This is the middle section of a small geared motor unit's case. It carries the motor below and the gears above. Datum: centre of the lower seam, z up.

- Seams 40 x 20 mm at z = 0 and 16.5; 2 mm case screws pass at (±17.7, ±7.7).
- Motor 15 x 17 mm at x = -10.2, front face at z = 13.5, boss 4.8 x 1.2 mm, two M1.6 screws at y = ±5.5. Its 3.8 mm pinion ends at z = 16.6 and drives a 15.4 mm wheel at z = 15 to 16, centred on x = -1.2.
- Fixed 1.5 mm steel pins: x = -1.2, z = 11.9 to 27.9; x = -10.45, z = 17.9 to 27.9. The gear on the second pin has a 15.5 mm wheel at z = 16.3 to 18 and a 7 mm cavity below z = 20.9.
- Bearing, 5 mm bore, at x = 10, z = 18.3 to 20.8, 85 N sideways. A 17.1 mm wheel turns on it, from z = 18.3 up. A potentiometer below it (9.5 mm square, 4 mm bush, 2.8 mm shaft) must be reachable from above.
- Cover dowels, 1.4 x 2 mm, at (4.3, ±7.9).
- Circuit board's upper face at z = -3.7. Round-ended notches in its edges, 1.25 mm wide, are centred on (12.2, ±7.7).
- The lead's rubber grommet, 5.8 mm wide, sits in a notch of the bottom cover's wall at x = 20. This part closes the notch at z = -0.8 and so squeezes the grommet.
- 200,000 a year.

One moulding in PA6-GF30 holds the motor, both pins and the bearing, so their places relative to each other come from one tool. A 1.2 mm deck divides it: the motor hangs below, the gears run above.

The second pin stands 0.25 mm from the motor's axis, so it can't reach down into the deck. A tower bridges the pinion and holds the pin 3 mm deep at its top. One side is cut open, so that the wheel meets the pinion and drops straight past. Flat crush ribs centre the motor's boss and grip both pins.

The bearing sits on a hollow post, which leaves a way down to the potentiometer. At the foot, 85 N x 4.85 mm = 412 N mm on a section of 5.96 mm outside and 4.1 mm inside gives about 26 MPa, before counting the two gussets.

One dowel hole is round and the other 0.2 mm longer across the case, so the pair can't bind. Two side ribs run down past the seam, bear on the board and end in pegs that locate it. Screw holes are cored from both ends, which halves how much the draft widens them.

The part in build123d (millimetres):

```python
"""Middle case. Here z = 0 is the underside of the whole case, 7 mm below the lower seam from which the brief measures."""

from math import radians, tan
from build123d import *

length = 40
width = 20
corner = 1.2
wall = 1.2  # top cover and gear deck
body_wall = 1.5  # middle case and bottom cover
draft = 0.5
shut_off = 3  # where one half of a mould closes on the other
lower_seam = 7
upper_seam = 23.5
inside_corner = 0.4
lead_in = 0.3
edge_break = 0.2
close_play = 0.05
running_gap = 0.1
lip_height = 0.8  # lips line the seams
lip_play = 0.1
lower_lip = 0.7
upper_lip = 0.8
upper_lip_spans = [(-7.5, -4), (5.6, 14.9)]  # along the sides, where no wheel comes near
dowel_d = 1.4  # two dowels beside the output set the top cover, and so the bearing in that cover in line with the one here
dowel_length = 2
dowel_x = 4.3
dowel_y = 7.9
dowel_play = 0.08
dowel_slot = 0.2  # the far hole is this much longer across the case
dowel_boss_d = 3.4
screw_x = 17.7
screw_y = 7.7
screw_clear = 2.2
column_r = 2  # corner columns round the screws
rib = 0.9
first_face = 1
second_face = 1.7
gear_gap = 0.3  # between wheels that pass over each other
end_play = 0.2
output_x = 10
middle_x = output_x - 11.2
motor_x = middle_x - 9
short_pin_x = middle_x - 9.25
deck_under = 20.5
deck_top = deck_under + wall
first_z = deck_top + gear_gap
second_z = first_z + first_face + gear_gap
third_z = second_z + second_face + gear_gap
pin_d = 1.5
middle_pin_length = 16
short_pin_length = 10
pin_top = 34.9
pin_boss_d = 3.3
pin_floor = 0.9
tower_d = 6.4
tower_window = 1.1  # the tower is cut back to here from the motor's axis, so that the first gear drops straight past it
tower_ceiling = pin_top - short_pin_length - pin_floor
tower_top = 27.9
lower_bearing = (5, 8, 2.5)  # MR85ZZ
seat_ribs = 6
pin_ribs = 4
seat_clear = 0.08  # a ribbed seat is this much too wide, and its flat ribs are too tight by the crush
motor_crush = 0.05
pin_crush = 0.02
bearing_slip = 0.02  # the bearing's inner ring is a push fit, and rests on the post's shoulder
post_d = 5.9
post_bore = 3.2
motor_d = 15
motor_length = 17
motor_boss_d = 4.8
motor_screw_d = 1.6
motor_screw_y = 5.5
motor_wall_foot = 13
pot_side = 9.5
pot_bush = (4, 1.5)
pot_frame_height = 2
board_gap = 0.2
board_top = deck_under - motor_length - board_gap
board_peg_x = 12.2  # two posts of the middle case bear on the board, and their pegs set it by notches in its edges
board_peg_y = 7.7
board_peg_d = 1.1
board_peg_length = 1.3
board_post_y = 6.4
grommet_neck = (5.8, 3)
UP = (Align.CENTER, Align.CENTER, Align.MIN)
DOWN = (Align.CENTER, Align.CENTER, Align.MAX)
screw_places = [(sx * screw_x, sy * screw_y) for sx in (-1, 1) for sy in (-1, 1)]


def level(z):
    return Plane.XY.offset(z)


def lean(height, angle=draft):
    """How far a drafted face moves over a height."""
    return height * tan(radians(angle))


def ribbed_seat(d, depth, crush, ribs=seat_ribs):
    """The room for a round part, from its mouth on z = 0 upward: a clear bore with flat crush ribs and a lead-in."""
    with BuildPart() as seat:
        with BuildSketch():
            Circle((d + seat_clear) / 2)
            RegularPolygon((d - crush) / 2, ribs, major_radius=False, rotation=180 / ribs, mode=Mode.INTERSECT)
        extrude(amount=depth)
        Cone(d / 2 + lead_in, d / 2 - lead_in, 2 * lead_in, align=UP)
    return seat.part


def corner_blocks(radius):
    """Four blocks that fill the case's corners, each rounded about its screw."""
    side = 4 * radius
    with BuildSketch() as blocks:
        with GridLocations(2 * (screw_x + radius), 2 * (screw_y + radius), 2, 2):
            RectangleRounded(side, side, radius)
    return blocks.sketch


def room_outline(inset, column=column_r, rounding=inside_corner):
    """What lies further in than inset from the case's sides, less the corner columns."""
    half_length, half_width = length / 2 - inset, width / 2 - inset
    with BuildSketch() as room:
        Rectangle(2 * half_length, 2 * half_width)
        add(corner_blocks(column), mode=Mode.SUBTRACT)
        fillet([v for v in room.vertices() if abs(v.X) > half_length - 0.01 or abs(v.Y) > half_width - 0.01], rounding)
    return room.sketch


def drafted_room(side_wall, mouth, end):
    """The room inside a case piece, narrowing from its open side."""
    narrower = lean(abs(end - mouth))
    with BuildPart() as room:
        with BuildSketch(level(mouth)):
            add(room_outline(side_wall))
        with BuildSketch(level(end)):
            add(room_outline(side_wall + narrower, column_r + narrower, inside_corner - narrower))
        loft(ruled=True)
    return room.part


def lip_outline(inset, thickness, short):
    """Four strips whose outer faces lie inset from the case's sides; they stop short of the columns."""
    with BuildSketch() as strips:
        with GridLocations(0, width - 2 * inset - thickness, 1, 2):
            Rectangle(2 * (screw_x - column_r - short), thickness)
        with GridLocations(length - 2 * inset - thickness, 0, 2, 1):
            Rectangle(thickness, 2 * (screw_y - column_r - short))
    return strips.sketch


def tower_core():
    """The seat that centres the motor's boss, and the room for its pinion above."""
    room = motor_boss_d / 2 - motor_crush
    with BuildPart() as core:
        with Locations((motor_x, 0, deck_under)):
            add(ribbed_seat(motor_boss_d, wall, motor_crush))
        with Locations((motor_x, 0, deck_top)):
            Cone(room, room - lean(tower_ceiling - deck_top, shut_off), tower_ceiling - deck_top, align=UP)
    return core.part


def post_gussets():
    reach, top = width / 2 - wall - upper_lip / 2, third_z - 2 * gear_gap
    with BuildPart() as gussets:
        with BuildSketch(level(deck_top)):
            with Locations((output_x, 0)):
                Rectangle(wall, 2 * reach)
        extrude(amount=top - deck_top, taper=2 * draft)
        with BuildSketch(Plane.YZ.offset(output_x)):
            Polygon((post_d / 2, top), (reach - upper_lip, upper_seam), (reach, upper_seam), (reach, top), align=None)
            mirror(about=Plane.YZ)
        extrude(amount=wall, both=True, mode=Mode.SUBTRACT)
    return gussets.part


def pin_tower():
    """Bridges the motor's pinion and carries the short pin."""
    with BuildPart() as tower:
        with Locations((short_pin_x, 0, deck_top)):
            Cone(tower_d / 2, tower_d / 2 - lean(tower_ceiling + pin_floor - deck_top), tower_ceiling + pin_floor - deck_top, align=UP)
            Cone(pin_boss_d / 2 + lean(tower_top - deck_top), pin_boss_d / 2, tower_top - deck_top, align=UP)
        window = Plane((motor_x + tower_window, 0, first_z), z_dir=(1, 0, lean(1)))
        split(bisect_by=window, keep=Keep.BOTTOM)
    return tower.part


def board_posts():
    """A rib on each side wall runs on past the seam, bears on the board and ends in a peg."""
    lip_foot, outside = lower_seam - lip_height, board_peg_y + board_peg_d / 2 + close_play
    with BuildPart() as posts:
        for foot, top, reach in ((board_top, lip_foot, outside), (lip_foot, deck_under, width / 2 - body_wall + edge_break)):
            spread = lean(foot - board_top)
            with BuildSketch(level(foot)):
                with Locations((board_peg_x, board_post_y - spread)):
                    Rectangle(board_peg_d + 2 * (close_play + spread), reach - board_post_y + spread, align=(Align.CENTER, Align.MIN))
            extrude(amount=top - foot, taper=-draft)
        with Locations((board_peg_x, board_peg_y, board_top)):
            Cylinder(board_peg_d / 2, board_peg_length, align=DOWN)
        chamfer(posts.edges().group_by(Axis.Z)[0], lead_in)
        mirror(about=Plane.XZ)
    return posts.part


height = upper_seam - lower_seam
lip_inset = wall + lip_play
pocket_x = motor_x + motor_d / 2 + running_gap
with BuildPart() as room:
    add(drafted_room(body_wall, lower_seam, deck_under))
    fillet(room.faces().sort_by(Axis.Z)[-1].edges(), inside_corner / 2)
with BuildPart() as case:
    with BuildSketch(level(lower_seam)):
        RectangleRounded(length, width, corner)
    extrude(amount=height, taper=draft)
    add(room.part, mode=Mode.SUBTRACT)
    # Sunk gear deck and the lips of both seams
    with BuildSketch(level(upper_seam)):
        add(room_outline(lip_inset))
    extrude(amount=deck_top - upper_seam, mode=Mode.SUBTRACT)
    with BuildSketch(level(deck_top)):
        for start, end in upper_lip_spans:
            with Locations(((start + end) / 2, 0)):
                with GridLocations(0, width - 2 * lip_inset - upper_lip, 1, 2):
                    Rectangle(end - start, upper_lip)
        with Locations((length / 2 - lip_inset - upper_lip / 2, 0)):
            Rectangle(upper_lip, 2 * (screw_y - column_r - 2 * inside_corner))
    extrude(amount=upper_seam + lip_height - deck_top)
    chamfer(case.edges().group_by(Axis.Z)[-1], edge_break)
    with BuildSketch(level(lower_seam)):
        add(lip_outline(body_wall - lower_lip, lower_lip, 2 * inside_corner))
    extrude(amount=-lip_height)
    lead = [e for e in case.edges().group_by(Axis.Z)[0] if abs(e.center().X) > length / 2 - lower_lip - edge_break or abs(e.center().Y) > width / 2 - lower_lip - edge_break]
    chamfer(lead, lead_in)
    # Tongue that closes the grommet's notch
    with Locations(((length - body_wall) / 2, 0, lower_seam)):
        Box(body_wall, grommet_neck[0] - running_gap, lip_height, align=DOWN)
    # Holes for the top cover's dowels: one round, one long
    with BuildSketch(level(deck_top)):
        with Locations((dowel_x, -dowel_y), (dowel_x, dowel_y)):
            Circle(dowel_boss_d / 2)
    extrude(amount=upper_seam - deck_top)
    with BuildSketch(level(upper_seam)):
        with Locations((dowel_x, -dowel_y)):
            Circle((dowel_d + dowel_play) / 2)
        with Locations((dowel_x, dowel_y)):
            SlotCenterToCenter(dowel_slot, dowel_d + dowel_play, rotation=90)
    extrude(amount=-dowel_length - end_play, mode=Mode.SUBTRACT)
    chamfer(case.edges(Select.LAST).group_by(Axis.Z)[-1], lead_in)
    # Wall of the motor's pocket, with the boss of the middle pin
    with BuildSketch(level(deck_under)):
        with Locations((pocket_x, 0)):
            Rectangle(rib + 2 * lean(deck_under - motor_wall_foot), width - 2 * wall, align=(Align.MIN, Align.CENTER))
    extrude(amount=motor_wall_foot - deck_under, taper=draft)
    with BuildSketch(level(deck_under)):
        with Locations((middle_x, 0)):
            Circle(pin_boss_d / 2)
        split(bisect_by=Plane.YZ.offset(pocket_x + rib / 2))
    extrude(amount=pin_top - middle_pin_length - pin_floor - deck_under, taper=draft)
    # Tower, and the holes for the motor's boss and screws
    add(pin_tower())
    add(tower_core(), mode=Mode.SUBTRACT)
    with Locations((motor_x, motor_screw_y, deck_top), (motor_x, -motor_screw_y, deck_top)):
        Hole(motor_screw_d / 2 + running_gap, wall)
    # Thrust collar of the first gear, and the pins' seats
    with Locations((middle_x, 0, deck_top)):
        Cylinder(pin_boss_d / 2, first_z - deck_top, align=UP)
    for x, top, pin in ((middle_x, first_z, middle_pin_length), (short_pin_x, tower_top, short_pin_length)):
        with Locations(Location((x, 0, top), (180, 0, 0))):
            add(ribbed_seat(pin_d, top - pin_top + pin, pin_crush, pin_ribs), mode=Mode.SUBTRACT)
    # Hollow post for the lower bearing, with a gusset to each side against the teeth's push
    add(post_gussets())
    journal, post_top = (lower_bearing[0] - bearing_slip) / 2, third_z + lower_bearing[2]
    with BuildSketch(Plane.XZ.shift_origin((output_x, 0, 0))):
        Polygon((0, deck_top), (post_d / 2 + lean(third_z - deck_top), deck_top), (post_d / 2, third_z), (journal, third_z),
                (journal, post_top - lead_in), (journal - lead_in, post_top), (0, post_top), align=None)
    revolve(axis=Axis((output_x, 0, 0), (0, 0, 1)))
    with Locations((output_x, 0, deck_under)):
        Cone(post_bore / 2 + lean(post_top - deck_under), post_bore / 2, post_top - deck_under, align=UP, mode=Mode.SUBTRACT)
        Cylinder(pot_bush[0] / 2 + close_play, pot_bush[1] + end_play, align=UP, mode=Mode.SUBTRACT)
        Cone(pot_bush[0] / 2 + close_play + lead_in, pot_bush[0] / 2 + close_play, lead_in, align=UP, mode=Mode.SUBTRACT)
    # Ribs that keep the potentiometer from turning, and the board's posts
    with BuildSketch(level(deck_under)):
        with Locations((output_x, 0)):
            with GridLocations(pot_side + rib + 2 * running_gap, 0, 2, 1):
                Rectangle(rib, pot_side)
    extrude(amount=-pot_frame_height, taper=draft)
    chamfer(case.edges(Select.LAST).group_by(Axis.Z)[0], edge_break)
    add(board_posts())
    # Holes for the case screws, cored from both ends
    mouth = screw_clear / 2 + lean(height / 2)
    with Locations(*[(x, y, lower_seam + height / 2) for x, y in screw_places]):
        Cone(mouth, screw_clear / 2, height / 2, align=DOWN, mode=Mode.SUBTRACT)
        Cone(screw_clear / 2, mouth, height / 2, align=UP, mode=Mode.SUBTRACT)

result = case.part
```
